Each track of our robot has a drive wheel whose outer end runs on a 6003 bearing (17 by 35 by 10 mm, inner ring 22.8 mm across its shoulder). Your part stands still and carries that bearing from the side plate.

Measured inward from the plate's inner face, the bearing lies between 14 and 24 mm. The plate is 5 mm thick and has a 9 mm hole on the axis; an M8 x 20 screw comes through it from outside. Behind the bearing, on the same axis, sits the screw that holds the wheel. A 5 mm hexagon key must reach it through your part with the plate off. Belt pull puts up to 700 N across the bearing. Spray and grit get everywhere. Make 400 a year.

The key has to pass, so the axle is hollow, and the same hole can hold it to the plate: an M8 thread right through, whose core clears a 5 mm hexagon key (5.8 mm over its corners).

A 17.01 mm journal, 10 mm long, takes the bearing with a light press. Next to it a 22 mm shoulder, 14 mm long, sets the distance to the plate. It is smaller than the 22.8 mm inner ring, so it never rubs on the seal or outer ring.

The bearing's middle is 19 mm from the plate: 700 N × 19 mm = 13 N m. The shoulder section, less the thread, has 1,027 mm³, so the stress is only 13 MPa. What matters is the clamped face, which is turned square. I turn the part from stainless 304 bar and passivate it.

CAD program (build123d, mm):

```python
"""Stub axle. The side plate's inner face lies at z = 104 (SPAN), and inward is toward -z."""

from build123d import *

INNER_FACE = 132
SIDE_FACE = 236
SPAN = SIDE_FACE - INNER_FACE
WHEEL_W = 76
WHEEL_OUT = (SPAN + WHEEL_W) / 2
PRESS = 0.02
BEARINGS = {"6001": (12, 17.1, 28, 8), "6002": (15, 20.4, 32, 9), "6003": (17, 22.8, 35, 10), "6005": (25, 32, 47, 12)}
IDLER_SPACER_D = 22


def half_section(corners):
    """A turned piece's half section about z, through (diameter, z) or (diameter, z, chamfer)."""
    points, line = [Vector(c[0] / 2, c[1]) for c in corners], []
    for k, (corner, p) in enumerate(zip(corners, points)):
        line += [p + (q - p).normalized() * corner[2] for q in (points[k - 1], points[(k + 1) % len(points)])] if len(corner) > 2 else [p]
    with BuildSketch(Plane.XZ) as sketch:
        with BuildLine():
            Polyline(*line, close=True)
        make_face()
    return sketch.sketch


bore, _, _, wide = BEARINGS["6003"]
with BuildPart() as axle:
    revolve(half_section([(8, WHEEL_OUT - wide), (bore + PRESS / 2, WHEEL_OUT - wide, 0.8), (bore + PRESS / 2, WHEEL_OUT), (IDLER_SPACER_D, WHEEL_OUT, 0.3), (IDLER_SPACER_D, SPAN, 0.5), (8, SPAN)]), Axis.Z)

result = axle.part
```
